Four motor drivers stand side by side on a 48 V supply, and each pole needs one conductor that joins their terminals. The terminals are M5 threads in a straight row at 0, 38, 76 and 114 mm, all at one height. The feed cable's lug goes on at the last one. The current is 70 A rated and 95 A for a second. The other pole's row runs parallel 24 mm away, and on the opposite side the nearest plug's edge is 11.5 mm from the row. Vibration is that of an indoor vehicle. With two per robot, 400 a year are wanted.

Spacing sets the width. At 16 mm, two bars side by side keep 8 mm between the poles, and the nearest plug stays 3.5 mm clear.

Copper 3 mm thick then leaves (16 - 5.5) x 3 = 31.5 mm² at a screw hole. Even if the full 70 A passed there, that is 2.2 A/mm², which needs no cooling. Over the 114 mm between the end terminals the drop is about 3 mV, so all four drivers see the same voltage.

The bar is 130 mm long, 8 mm beyond the centre of each end hole, with 2 mm corners. Its four 5.5 mm holes give the M5 screws some play for drivers that sit slightly out of line.

It is cut flat by laser, because the terminals share one height and no bend is needed. Nickel plating keeps the contact faces from tarnishing.

CAD program (CadQuery, mm):

```python
"""Bus bar. It joins one pole of the four drivers.

The row's first terminal, 0 in the brief, lies at x = 100 here; the face on the terminals is z = 0.
"""

import cadquery as cq

CLEAR = {3: 3.4, 4: 4.5, 5: 5.5, 6: 6.6, 8: 9, 10: 11}  # ISO 273 medium
DRIVERS_X = (100, 138, 176, 214)
BUS_BAR, BUS_LUG = (16, 3), (5, 1.5, 24, 8)  # the bar's width and thickness; the lug's screw, thickness, length and barrel

width, t = BUS_BAR
bar = (
    cq.Workplane("XY")
    .center((DRIVERS_X[0] + DRIVERS_X[-1]) / 2, 0)
    .rect(DRIVERS_X[-1] - DRIVERS_X[0] + width, width)
    .extrude(t)
    .edges("|Z")
    .fillet(2)
)
holes = (
    cq.Workplane("XY")
    .pushPoints([(x, 0) for x in DRIVERS_X])
    .circle(CLEAR[BUS_LUG[0]] / 2)
    .extrude(t)
)

result = bar.cut(holes)
```
